Sixteen of the server's drive bays are empty. Left open, they would let cooling air miss the drives, so each needs a cover that a finger can release with less than 30 N.

Positions: x from the bay's middle, y forward from the server's rear edge, z from its underside. Bays are 17 mm apart. The floor's top is at z 5 and the ceiling's underside at z 81.1. Both are 1 mm steel ending at y 783.5. Midway between bays, 1 mm guides stand 3 mm out of floor and ceiling, from y 699 to 749.

The ceiling has a window at x −6.7 to 5, y 773.5 to 780.5. A front bezel's slats begin at y 793. The fans can pull at most 750 Pa, about 1 N on a bay, rearward. Sixteen blanks in each of 30,000 servers a year makes 480,000 a year.

At 480,000 a year this must be one moulding that snaps in, with no screw and no slides in the tool. It is PC-ABS V0, moulded on its side.

The blank is 15.4 mm wide, 0.3 mm clear of each guide, and 75.6 mm high in a 76.1 mm bay. It reaches back only to y 742, far enough to engage the guides by 7 mm. One side cheek joins its bars and front panel, and nine slats stand before the panel.

The top is a sprung arm 1.6 mm thick, fixed at its rear end. Its barb enters the ceiling window by about 1 mm, and its tip stands 1.5 mm proud for a finger. By beam calculation it releases below 1 N. A bar at the bottom meets the floor's front edge and takes the suction.

The arm needs room to bend, so a 3.4 mm slot stays open above the panel and leaks some air. The 1.6 mm gaps between neighbouring blanks leak more.

CAD program (CadQuery, mm):

```python
"""Drive blank."""

import cadquery as cq

DRAFT = 0.6
HEIGHT = 86.1
MID = HEIGHT / 2
CAGE_FRONT = 783.5
LATCH_WINDOW = (773.5, 780.5)
CARRIER_W = 15.4
CARRIER_H = 75.6
NOSE_Y = 790.5
BLANK_REAR = 742
GRILLE_Z = [11 + 7.3 * k for k in range(9)]


def about(size, middle=0):
    return middle - size / 2, middle + size / 2


def carrier_bar(y, z):
    """A bar across the blank that narrows towards +x."""
    return (
        cq.Workplane("YZ", origin=(-CARRIER_W / 2, 0, 0))
        .moveTo(sum(y) / 2, sum(z) / 2)
        .rect(y[1] - y[0], z[1] - z[0])
        .extrude(CARRIER_W, taper=DRAFT)
    )


low, high = about(CARRIER_H, MID)
rear, cheek, catch = BLANK_REAR, -CARRIER_W / 2, LATCH_WINDOW[1]

blank = (
    cq.Workplane("XY", origin=(cheek, rear, low + 0.5))
    .box(1.6, NOSE_Y - rear, high - low - 5.5, centered=False)
    .union(carrier_bar((rear, NOSE_Y), (low, low + 1.8)))
    .union(carrier_bar(about(1.8, CAGE_FRONT + 1.5), (low - 2, low + 1)))  # stop
    .union(carrier_bar((rear, rear + 2), (high - 8, high - 0.5)))
    .union(carrier_bar((rear, NOSE_Y + 1.5), (high - 1.6, high)))  # sprung arm
    .union(carrier_bar((NOSE_Y - 5, NOSE_Y - 3.4), (low + 1, high - 5)))  # shuts the bay, so that the air goes past the drives
)
for z in GRILLE_Z:
    blank = blank.union(carrier_bar((NOSE_Y - 4, NOSE_Y), (z, z + 1.6)))

latch = (
    cq.Workplane("YZ", origin=(cheek + 1.6, 0, 0))
    .polyline([(catch - 6, high - 0.5), (catch, high - 0.5), (catch, high + 1.3), (catch - 0.8, high + 1.3)])
    .close()
    .extrude(4 - (cheek + 1.6), taper=DRAFT)
)

result = blank.union(latch)
```
